Twelve coils stand at 30 degrees to each other round a servo motor's rotor, 240,000 a year, and each must give 135 ampere-turns at 6.75 A with less than 4 W of loss at 140 °C. Measured from the motor's axis along the tooth, its insulating former leaves 6.9 mm between two cheeks, from radius 17.5 to 24.4, round a tube 5.76 mm wide and 26.3 long. Both ends of the winding are soldered to 1 mm pins at radius 16.3, 1.5 mm to either side of the tooth's centre, 17.5 mm to the rear of the coil's middle, and neighbouring coils must not touch. The pins stand in a block as wide as the tube, 14.2 to 17.05 mm behind the coil's middle. The start of the wire passes the inner cheek through a gap beside the tube, which is open to the rear from 12 mm behind the middle.

135 ampere-turns at 6.75 A are 20 turns. Enamelled copper wire of 0.8 mm fits eight times between the cheeks at a pitch of 0.86 mm.

The slot narrows toward the axis, so the layers have 8, 7 and 5 turns, and the third fills only the outer part. Copper then stays 0.5 mm from the next coil. One more turn in that layer would leave less than 0.1 mm. Each layer lies in the grooves of the last, which keeps the layers 0.76 mm apart.

The wire is about 1.45 m long and has 0.073 Ω at 140 °C, so the loss is 6.75² × 0.073 = 3.3 W. It steps from turn to turn across the rear end, which leaves the long sides in the slots straight. The last turn ends on the flank opposite the start, so each end reaches its own pin. The wire is wound straight onto the insulating former, as a coil bent beforehand couldn't pass the cheeks. The tube's rounded corners give the first layer bends of 1.3 mm radius, and the model draws every bend so.

The model, in CadQuery:

```python
"""Stator coil."""

from math import radians, tan
import cadquery as cq

SHEET_T = 0.5
SHEETS = 48
STACK_L = SHEETS * SHEET_T
STACK_PLAY = 0.25  # between the insulating former and each end of the tooth's steel stack, whose height scatters
TOOTH_W = 3.8
BOBBIN_WALL = 0.88
BOBBIN_PLAY = 0.1
PIN_BLOCK_Z = (-17.05, -14.2)
PIN = (1, 6)
PIN_X = 16.3
PIN_Y = 1.5
WIRE_D, WIRE_PITCH, LAYER_PITCH, WIRE_R, FIRST_TURN, LEAD_ANGLE = 0.8, 0.86, 0.76, 1.3, 17.94, 25
LAYERS = [range(0, 8), [6.5 - k for k in range(7)], range(3, 8)]  # places of the 20 turns along the tooth; each layer lies in the grooves of the last


def coil_path():
    """Corners of the wire, from the start pin to the finish pin. It steps from turn to turn across the rear end."""
    turns = [(FIRST_TURN + place * WIRE_PITCH, layer) for layer, places in enumerate(LAYERS) for place in places]
    build = BOBBIN_WALL + WIRE_D / 2 + 0.02
    flank, end = TOOTH_W / 2 + BOBBIN_PLAY + build, STACK_L / 2 + STACK_PLAY + build
    lead_x, lead_y, lead_z = PIN_X + (PIN[0] + WIRE_D) / 2 - 0.02, PIN_Y - 0.6, PIN_BLOCK_Z[0] - WIRE_D / 2 - 0.05
    path = [(lead_x, -lead_y, lead_z), (lead_x, -flank, lead_z), (lead_x, -flank, PIN_BLOCK_Z[1])]
    rear = PIN_BLOCK_Z[1] + (FIRST_TURN - lead_x) / tan(radians(LEAD_ANGLE))
    for k, (x, layer) in enumerate(turns):
        side, front = flank + layer * LAYER_PITCH, end + layer * LAYER_PITCH
        path += [(x, -side, rear), (x, -side, front), (x, side, front)]
        rear = -(end + (turns[k + 1][1] + (layer > 0)) * WIRE_PITCH) if k + 1 < len(turns) else lead_z
        path.append((x, side, rear))
    return [*path, (lead_x, flank, lead_z), (lead_x, lead_y, lead_z)]


path = coil_path()
coil = (
    cq.Workplane("XZ", origin=path[0])
    .circle(WIRE_D / 2)
    .sweep(cq.Wire.makePolygon(path).fillet(WIRE_R))
)

result = coil
```
